Inside a welded drone battery, three soft pouch cells, each 44 × 42 × 13 mm and 49 g, are stacked flat over a circuit board. They need a bed that keeps the pouches off the hard board and holds the stack in place through knocks, while the stack can still swell by 8 % as it ages. From the board's top face to the case's ceiling is 43 mm; the cells' leads run down 22.9 mm from the stack's centre on one long side and must stay free, and 20,000 packs are built a year.

The stack is 39 mm high, so 4 mm is left to share between bed and swelling. I give the bed 1 mm of foam and leave 3 mm of air above. If the foam gives way by half its thickness, the stack can grow by 3.5 mm, or 9 %.

The sheet has the cells' own outline, 44 × 42 mm, so no pouch edge hangs over and the leads beside it stay clear. Its corners are rounded by 1.5 mm.

Adhesive on both faces fixes the lowest cell to the board. The shock test that lithium packs must pass for transport, in UN 38.3, reaches 150 g. On 147 g of cells that pulls with 216 N, which over 1,846 mm² is 117 kPa. Soft open-cell foam could tear at that, so the sheet must be closed-cell polyethylene foam that holds at least 250 kPa in tension, adhesive included. The liner is cut from self-adhesive foam sheet on a steel-rule die, since it has no shape in its thickness.

The model, in OpenSCAD:

```openscad
// Cell liner.

$fn = 96;

LINER_T = 1;
CELL = [44, 42, 13];
CORNER_R = 1.5;

// A level rectangle with round corners.
module pad(width, length, radius) {
    offset(r = radius)
        square([width - 2 * radius, length - 2 * radius], center = true);
}

linear_extrude(height = LINER_T)
    pad(CELL[0], CELL[1], CORNER_R);
```
